A worn tool boom stands in an upright tube behind the wearer's hips. The tube's foot turns on a fore-and-aft pin in a flat plate, so that the boom can lean to either side. This part ties the tube to the plate higher up and holds the chosen lean.

Datum: the pin's axis at the plate's rear face.
- The tube is 28 mm in diameter, with its axis 18 mm behind the plate.
- The part sits 100 mm above the pin.
- The plate has an arc slot, 6.4 mm wide, of 103.6 mm radius about the pin.
- In front of the plate lies a bar with two M6 threads, 54 mm apart and level.
- Lean: 12° each way, set with a hex key from behind the wearer.
- Loads from the tube: 510 N toward the plate and 350 N sideways.
- Outdoor use with grit; 150 a year.

The tube needs a close seat and the plate a flat foot, so I mill one block from 6061-T6 and anodise it. At 150 a year it needs no tooling of its own.

The bore is 28.2 mm and closed all round; the tube slides through it. With 16 mm of height the forward load bears at 510 / (28 x 16) = 1.1 MPa. The walls are 3.4 mm at the sides and 3.9 mm front and back.

Two ears, 8 mm thick, lie flat on the plate and take M6 screws from behind, 27 mm either side of the middle. At a modest 5 kN each and a friction of 0.15, they hold 1.5 kN on the plate's rear face against the 350 N sideways load. The fillet between ear and body is 3.4 mm, which ends just short of a 12 mm washer. The rear corners are rounded to 16 mm, as they face outward.

CAD program (build123d, mm):

```python
"""Tilt block. Origin on the tube's axis at the block's mid-height, 18 behind and 100 above the brief's datum; X to the wearer's left, Y to the rear, Z up the tube."""

from math import radians, sin, tan
from build123d import *

CLEAR = {4: 4.5, 5: 5.5, 6: 6.6, 8: 8.4}
MAST_OFF = 18
TILT_SCREWS = 27
TILT_T = 16
TILT_EAR = 8
SOCKET_D = 28
SOCKET_SEAT = SOCKET_D + 0.2


def rounded(corners):
    """A face through corners (x, y, radius)."""
    edges, ends = [], []
    for before, (x, y, r), after in zip([corners[-1], *corners], corners, [*corners[1:], corners[0]]):
        p = Vector(x, y)
        u, v = (Vector(*before[:2]) - p).normalized(), (Vector(*after[:2]) - p).normalized()
        half = radians(u.get_angle(v)) / 2
        ends.append((p + u * (r / tan(half)), p + v * (r / tan(half))))
        if r:
            edges.append(Edge.make_three_point_arc(ends[-1][0], p + (u + v).normalized() * (r / sin(half) - r), ends[-1][1]))
    edges += [Edge.make_line(a[1], b[0]) for a, b in zip(ends, ends[1:] + ends[:1]) if (a[1] - b[0]).length > 1e-4]
    face = Face(Wire(edges))
    return face if face.normal_at().Z > 0 else -face


FACING_FRONT = Rot(90, 0, 0)


def hole(seat, diameter, depth, point=False):
    """The room of a hole from seat along its -Z, with the drill's point if it is blind."""
    room = Solid.make_cylinder(diameter / 2, depth, Plane.XY.offset(-depth))
    if point:
        room += Solid.make_cone(0, diameter / 2, 0.18 * diameter, Plane.XY.offset(-depth - 0.18 * diameter))
    return seat * room


def symmetric(side):
    """A face from the corners of its left half."""
    return rounded(side + [(-x, y, r) for x, y, r in reversed(side) if x])


ear, cheek = TILT_EAR - MAST_OFF, MAST_OFF - 0.5
with BuildPart() as block:
    with BuildSketch():
        add(symmetric([(TILT_SCREWS + 7, -MAST_OFF, 1), (TILT_SCREWS + 7, ear, 1), (cheek, ear, 3.4), (cheek, MAST_OFF, 16)]))
        Circle(SOCKET_SEAT / 2, mode=Mode.SUBTRACT)
    extrude(amount=TILT_T / 2, both=True)
    add([hole(Pos(x, -MAST_OFF, 0) * FACING_FRONT, CLEAR[6], TILT_EAR) for x in (-TILT_SCREWS, TILT_SCREWS)], mode=Mode.SUBTRACT)

result = block.part
```
